At each end of a linear slider, 3 mm balls must turn through 180° at up to 250 mm/s, and this piece forms the outside of that turn; 6,000 are needed a year. In millimetres on the slider's end face, from midway between the rows, loaded balls leave at +4 and return at −4 into a 3.3 bore round an inner guide, a half disc of radius 2.85, 4.2 wide; 3 mm dowels, hollow for the M2 screws that hold the piece, stand at −2.1, ±4.5, and a 0.6 wire crosses the back from +2.8 to +6. The beam's track face is at +4.4, with a groove of 1.6 radius round the balls and a slit 1 wide to +6.55, along which the wire runs on at +6; the room ends at ±7.5, with a corner cut from +1.9, −7.5 to +4.7, −4.7, and a nut flange of 13 radius is centred at −16.5, +11.5.

The ball way is a half ring, 3.3 mm wide on a 4 mm radius. As a closed tunnel it couldn't be moulded, but the inner guide is a separate piece. The cap therefore holds only the outer wall, open toward the slider, and the core leaves straight. I mould it in acetal, which is slippery and tough, with 1° of draft on the outer walls and the blind cores; the dowel holes and the guide's pocket stay straight for their fit.

Balls must be lifted out of the beam's groove without a step. A round scoop of 2.8 mm reaches into the groove, and a tongue 0.8 mm wide carries the curve on into the slit, where its tip lies out of the balls' reach.

The cap is 6.6 mm thick, which leaves 0.95 mm behind the way. The wire has a bed in the back, 0.65 mm deep, and at the bed's inner end the wall to the way is down to 0.8 mm. Dowel holes of 3.05 mm place the cap, and two blind cores keep the walls even. Both halves are alike, so one mould serves all four corners.

The part in CadQuery (millimetres):

```python
"""Turnaround cap. The turn's outer wall runs on through scoop and tongue, and picks each ball up on its curve."""

import math
import cadquery as cq

TURN_R = 4
WAY_D = 3.3
CAP_T = 6.6
CAP_SCREWS = [(-2.1, -4.5), (-2.1, 4.5)]
CAP_DOWEL_HOLE = 3.05
CAP_CORES = [(1.4, -4.2), (1.4, 4.2)]
CAP_SIDE = [(1.6, 7), (4.1, 4.5)]
CAP_BACK = [(-6.8, 2), (-3.5, 7)]
SCOOP_D, TONGUE_W, TONGUE_FROM, TONGUE_TO = 2.8, 0.8, 1.3, 5.2  # the tongue's tip lies in the slit, out of the balls' reach
GUIDE_R, GUIDE_H, GUIDE_PLAY = 2.85, 4.2, 0.04
GATE_R, GATE_DEPTH = 1.2, 0.2  # room in the cap for the mark of the guide's gate
WIRE_D = 0.6
WIRE_X = 2
WIRE_TIP_X = -1.2
WIRE_PLAY = 0.1
DRAFT = 1


def cap_section(inset=0.0):
    """A cap's outline about the middle of its turn; +x is toward the beam's track."""
    upper = [(x - inset, y - inset) for x, y in CAP_SIDE[::-1]] + [(x + inset, y - inset) for x, y in CAP_BACK[::-1]]
    corners = upper + [(x, -y) for x, y in reversed(upper)]
    return cq.Sketch().polygon(corners + corners[:1]).vertices().fillet(0.6).reset()


def ball_turn():
    """The half ring that the balls sweep."""
    return cq.Workplane("XY").moveTo(TURN_R, 0).circle(WAY_D / 2).revolve(180, (0, 0, 0), (0, -1, 0))


def cap_block():
    """The cap before it is hollowed: its scoop fills the beam's groove, and its tongue the slit up to the wire."""
    top = cap_section(CAP_T * math.tan(math.radians(DRAFT))).moved(cq.Location(cq.Vector(0, 0, CAP_T)))
    block = cq.Workplane("XY").placeSketch(cap_section(), top).loft()
    scoop = cq.Workplane("XY").moveTo(TURN_R, 0).circle(SCOOP_D / 2).extrude(CAP_T, taper=DRAFT)
    tongue_l = WIRE_X - WIRE_D / 2
    tongue = (
        cq.Workplane("XY")
        .workplane(offset=TONGUE_FROM)
        .moveTo(TURN_R + tongue_l / 2, 0)
        .rect(tongue_l, TONGUE_W)
        .extrude(TONGUE_TO - TONGUE_FROM, taper=DRAFT)
    )
    return block.union(scoop).union(tongue)


def wire_slot():
    """The wire's bed in the cap's back."""
    depth = WIRE_D + WIRE_PLAY / 2
    return (
        cq.Workplane("XY")
        .box(WIRE_X - WIRE_TIP_X + WIRE_D / 2, WIRE_D + WIRE_PLAY, depth, centered=(False, True, False))
        .translate((TURN_R + WIRE_TIP_X - WIRE_D / 2, 0, CAP_T - depth))
    )


def disc(radius, height):
    """A cylinder along y, about the middle of the turn."""
    return cq.Workplane("XZ").circle(radius).extrude(height / 2, both=True)


cores = cq.Workplane("XY").pushPoints(CAP_CORES).eachpoint(cq.Solid.makeCone(1.1, 1, CAP_T - 1.5))

result = (
    cap_block()
    .cut(ball_turn())
    .cut(wire_slot())
    .cut(disc(TURN_R - 0.1, WAY_D - 0.02))
    .cut(disc(GUIDE_R + GUIDE_PLAY, GUIDE_H + 2 * GUIDE_PLAY))
    .cut(disc(GATE_R, GUIDE_H + 2 * GATE_DEPTH))
    .pushPoints(CAP_SCREWS)
    .circle(CAP_DOWEL_HOLE / 2)
    .cutThruAll()
    .cut(cores)
)
```
